- Holds the end of a hanging motor cable on a steered fork, so that the loop follows the fork through ±90° without being caught.
- Datum: the steering axis and the floor; the wheel points straight ahead.
- The fork's rear face is upright, 100 mm behind the axis, and flat from 600 to 694 mm high.
- The corners of the fork's legs sweep a circle of 189 mm radius. The cable must be held outside it, but no more than 240 mm from the axis.
- The cable is 13 mm thick and lies on the centre plane. Its bought clamp has one M8 screw, whose seat is 8.5 mm left of that plane and 690 to 720 mm high. The clamp leans rearward at 45° and holds the cable's middle 22 mm from the screw, so 16 mm behind it and 16 mm above.
- Someone may tug the cable with 300 N.
- Splashed with manure. 30 a year.

A flat plate on edge is enough: 8 mm S235, laser cut and welded to the fork's rear face, with its right side 8.5 mm left of the centre plane so that the clamp puts the cable on it.

The screw hole is 213 mm behind the axis, 24 mm outside the circle that the legs sweep, and 706 mm high. The arm therefore rises toward its tip. The root is 50 mm high, from 640 to 690, and stays on the flat of the fork. The clamp puts the cable's middle 229 mm behind the axis, which is outside the circle and within the 240 mm.

A sideways tug is the worst case, because it bends the plate across its thickness. It acts at the cable, 129 mm from the root: 300 N × 129 mm = 39 Nm on a section of 50 × 8 gives 73 MPa. The cable also lies 57 mm above the middle of the root, and this twist of 17 Nm adds 18 MPa of shear. Together they count as 79 MPa, a third of the yield strength. A thinner plate would still hold, but 8 mm also gives the M8 thread a full diameter of length, so no nut is needed behind it.

The two outer corners are rounded to 12 mm, since the cable hangs right beside them.

The model, in CadQuery:

```python
"""Cable arm, drawn lying flat.

x runs rearward from the steering axis, y up from the floor, z to the left from the arm's right side.
"""

import cadquery as cq

CABLE_ARM_T = 8
ARM_CLIP = (213, 706)
CROWN_HALF = 100


def make_cable_arm():
    """Holds the traction cable's loop outside the circle that the legs sweep."""
    x, z = ARM_CLIP
    return (
        cq.Workplane("XY")
        .polyline([(CROWN_HALF, 640), (x + 13, z - 16), (x + 13, z + 15), (CROWN_HALF, 690)])
        .close()
        .extrude(CABLE_ARM_T)
        .edges("|Z and >X")
        .fillet(12)
        .faces(">Z")
        .workplane(origin=(x, z, CABLE_ARM_T))
        .hole(8)  # M8
    )


result = make_cable_arm()
```
